Three small gears run in oil in a case on the side of a robot's wrist, and this part closes it. Taking the first gear's axis as datum, the case's rim follows two arcs joined by straight lines: radius 90 mm about the datum and 57 mm about a point 78 mm along x. It has M5 threads at x/z = −68/±30, −8/±74, 56/±59 and 118/±27. The gear room is 152 × 56 mm, centred at x = 48, and the gears end 4 mm behind the joint. Oil goes in and out here through taper plugs, M18 × 1.5 and 10 mm long. The outside meets slurry and knocks. 100 a year.

The cover hangs at the end of the arm, so it is light alloy. A sand casting in A356 gives the rounded outline and the thicker middle without milling them from a block; only the joint face, holes and ports are machined.

The plate is 10 mm thick. The eight M5 heads sit 4 mm deep in it and clamp 6 mm of metal. The joint is flat and takes sealant, so it needs no groove.

A pad in the middle raises the thickness to 15 mm for the two plugs. A plug set 2 mm below the surface ends 12 mm in. In a 10 mm plate it would stick out toward the gears.

The ports lie at x = 24, z = ±17, both within the gear room, so with the wrist level one serves as filler and the other as drain. The outer edge is rounded by 3.5 mm.

The part in build123d (millimetres):

```python
"""Gear case cover. The first gear's axis is the y axis; the joint face lies at y = -118, and the outside looks toward -y."""

import math
from collections import namedtuple
from functools import cache
from build123d import *

LEAD_IN = 0.8
PITCH = {3: 0.5, 4: 0.7, 5: 0.8, 6: 1, 8: 1.25, 10: 1.5, 12: 1.75, 16: 2, 18: 1.5, 20: 2.5, 24: 3}
CLEARANCE = {3: 3.4, 4: 4.5, 5: 5.5, 6: 6.6, 8: 9, 10: 11, 12: 13.5, 16: 17.5, 20: 22, 24: 26}
DRILL_POINTS = {"drill": 0.36, "drill-ream": 0.6}  # height over radius
CASE_RIM = -118
COVER_T = 10
WAYS = {"+X": (1, 0, 0), "-X": (-1, 0, 0), "+Y": (0, 1, 0), "-Y": (0, -1, 0), "+Z": (0, 0, 1), "-Z": (0, 0, -1)}
CUT = Mode.SUBTRACT
CENTRE = ((0, 0),)
Seat = namedtuple("Seat", "name at d depth over cored keep fit spots", defaults=(0, 0, 0, 0, False, CENTRE))
Flat = namedtuple("Flat", "name at length width radius depth over", defaults=(0, 0))
Holes = namedtuple("Holes", "name at spots d depth kind through fine", defaults=("drill", False, 0))  # kind: drill, tap, ream, drill-ream (to size in one pass) or spot (a flat counterbore); fine: the pitch, if not coarse


def facing(way, x=0, y=0, z=0):
    """The plane through a point that looks along an axis."""
    return Plane((x, y, z), x_dir=(0, 1, 0) if "X" in way else (1, 0, 0), z_dir=WAYS[way])


def polar(r, angle):
    return r * math.cos(math.radians(angle)), r * math.sin(math.radians(angle))


def oil_port(at, wall):
    return Holes("oil port", at, CENTRE, 18, wall, "tap", True)


def outline(points):
    """A face through corners (u, v) or (u, v, radius); a list among them is a smooth curve."""
    runs = [p if isinstance(p, list) else [p[:2]] for p in points]
    edges = [Edge.make_spline([Vector(p) for p in run]) for run in runs if len(run) > 1]
    edges += [Edge.make_line(a[-1], b[0]) for a, b in zip(runs, runs[1:] + runs[:1])]
    face = Face(Wire.combine(edges)[0])
    for u, v, radius in (p for p in points if isinstance(p, tuple) and len(p) == 3):
        face = face.fillet_2d(radius, [face.vertices().sort_by_distance((u, v, 0))[0]])
    return face


def prism(face, z0, z1, at=Plane.XY, mode=Mode.ADD):
    return extrude(at.offset(z0) * face, z1 - z0, dir=at.z_dir, mode=mode)


def oblong(length, width, radius=0, u=0, v=0):
    with BuildSketch() as sketch:
        with Locations((u, v)):
            if 2 * radius == width:
                SlotOverall(length, width)
            elif radius:
                RectangleRounded(length, width, radius)
            else:
                Rectangle(length, width)
    return sketch.face()


def cutter(feature):
    """The half section of a round feature."""
    r, depth = feature.d / 2, feature.depth
    if isinstance(feature, Seat):
        k, top = feature.keep / 2, feature.over
        wall = [(r, -LEAD_IN), (r + LEAD_IN, 0)] if feature.fit and not k else [(r, top)]
        spigot = [(k - LEAD_IN, 0), (k, -LEAD_IN)] if feature.fit and k else [(k, top)]
        return [(k, -depth), (r, -depth), *wall, *spigot]
    if feature.through or feature.kind == "spot":
        return [(0, 0), (0, -depth), (r, -depth), (r, 0)]
    if feature.kind in DRILL_POINTS:
        return [(0, 0), (0, -depth - DRILL_POINTS[feature.kind] * r), (r, -depth), (r, 0)]
    core, beyond = (r - PITCH[feature.d] / 2, 3 * PITCH[feature.d]) if feature.kind == "tap" else (r - 0.15, 2)
    return [(0, 0), (0, -depth - beyond - 0.36 * core), (core, -depth - beyond), (core, -depth), (r, -depth), (r, 0)]


def machine(features):
    """Cuts faces, seats and holes into the part that is being built."""
    for feature in features:
        if isinstance(feature, Flat):
            prism(oblong(feature.length, feature.width, feature.radius), -feature.depth, feature.over, feature.at, CUT)
        else:
            tool = Solid.revolve(Plane.XZ * outline(cutter(feature)), 360, Axis.Z)
            add([feature.at.location * Pos(u, v) * tool for u, v in feature.spots], mode=CUT, clean=False)


def egg(a, ra, b, rb):
    """The face that is stretched round two circles."""
    way = math.degrees(math.atan2(b[1] - a[1], b[0] - a[0]))
    spread = math.degrees(math.acos((ra - rb) / math.dist(a, b)))
    large = [Vector(a) + Vector(polar(ra, way + turn)) for turn in (spread, 180, -spread)]
    small = [Vector(b) + Vector(polar(rb, way + turn)) for turn in (-spread, 0, spread)]
    return Face(Wire([Edge.make_three_point_arc(*large), Edge.make_line(large[2], small[0]), Edge.make_three_point_arc(*small), Edge.make_line(small[2], large[0])]))


CASE_FACE = facing("-Y", 0, CASE_RIM)
COVER_SCREWS = [(x, z * side) for x, z in ((-68, 30), (-8, 74), (56, 59), (118, 27)) for side in (1, -1)]
COVER_PORTS = [facing("-Y", 24, CASE_RIM - COVER_T - 5, z) for z in (17, -17)]
COVER_CUTS = [
    Flat("joint face", facing("+Y", 22, CASE_RIM), 244, 200, 11, over=3),
    Holes("screws", facing("+Y", 0, CASE_RIM), COVER_SCREWS, CLEARANCE[5], COVER_T, "drill", True),
    Holes("screw heads", CASE_FACE.offset(COVER_T), COVER_SCREWS, 10, 4, "spot"),
    *[oil_port(at, COVER_T + 5) for at in COVER_PORTS],
]


def case_outline(y, less):
    return facing("-Y", y=y) * egg((0, 0), 92 - less, (78, 0), 59 - less)


@cache
def cover_skin():
    with BuildPart() as skin:
        loft([case_outline(CASE_RIM + 3, 1.7), case_outline(CASE_RIM - COVER_T, 2.5)])
        fillet(skin.faces().sort_by(Axis.Y)[0].edges(), 3.5)
        loft([facing("-Y", y=CASE_RIM - COVER_T - rise) * egg((0, 0), 64 - less, (78, 0), 36 - less) for rise, less in ((0, 0), (5, 16))])
    return skin.part


with BuildPart() as cover:
    add(cover_skin())
    machine(COVER_CUTS)

result = cover.part
```
